A coil under the rear of a wire bonder's rocking arm sets the bond force. Design its carrier.

Datum: the seat under the level arm; depths run down from it.

- Seat: M4 threaded hole, 8 mm deep.
- Coil: 24 mm inside, 28 outside, at depth 31 to 45. Its two leads rise at the front, 13 mm from the axis.
- Magnet: a 16 mm pole, its top at depth 36, stands in a 35 mm bore. Their common axis lies 2 mm in front of the seat's.
- The arm rocks about a pivot 74 mm in front of the seat and 7 mm above it. The coil's end goes from 0.2° above level to 4.65° below. Nothing may touch the magnet.
- Push: 27.8 m × 0.5 A × 0.24 T (estimated) = 3.3 N, upward.
- Between bonds the coil gives off 0.6 W (0.25 A, 9.9 Ω).
- 200 a year.

The carrier hangs a coil in a narrow ring gap that it crosses on an arc, so it must be slim, non-magnetic and good at leading heat away. Aluminium 6061 is all three. All but one flat is round, so it is turned from one bar.

- **Stem:** 7 mm thick, with an M4 thread 7 mm long that screws into the arm.
- **Flange:** 28 mm across and 4 mm thick; the coil pushes up against it. A flat 12.2 mm from the axis lets the leads pass.
- **Barrel:** 24 mm outside with a wall of only 0.5 mm. With the arm at 4.65° it still clears the pole by about 1 mm.
- **Hollow:** the bore runs 2.5 mm up into the flange. At 4.65° its floor clears the pole's top by 0.9 mm; without this recess it would strike.

The wire's enamel insulates the winding from the bare metal, to which it is glued.

CAD program (OpenSCAD, mm):

```openscad
// Coil former. Hangs from the arm by its stem; z = 0 is its seat.

$fn = 96;

COIL_Z = [-52, -38];
COIL_D = [23, 24, 28];
COIL_SEAT = -7;
COIL_FLAT = 12.2;

low = COIL_Z[0] - COIL_SEAT;
high = COIL_Z[1] - COIL_SEAT;
bore = COIL_D[0] / 2;
barrel = COIL_D[1] / 2;
rim = COIL_D[2] / 2;
eps = 0.01;

// Revolves (radius, z) about z.
module lathe(profile) {
    rotate_extrude() polygon(profile);
}

module block(xs, ys, zs) {
    translate([xs[0], ys[0], zs[0]])
        cube([xs[1] - xs[0], ys[1] - ys[0], zs[1] - zs[0]]);
}

difference() {
    lathe([
        [0, 7], [1.5, 7], [2, 6.5], [2, 0], [3.5, 0], [3.5, high + 4],
        [rim, high + 4], [rim, high], [barrel, high], [barrel, low],
        [bore, low], [bore, high + 2.5], [0, high + 2.5]
    ]);
    // the coil's leads pass here
    block([COIL_FLAT, rim + eps], [-rim, rim], [high - eps, high + 4 + eps]);
}
```
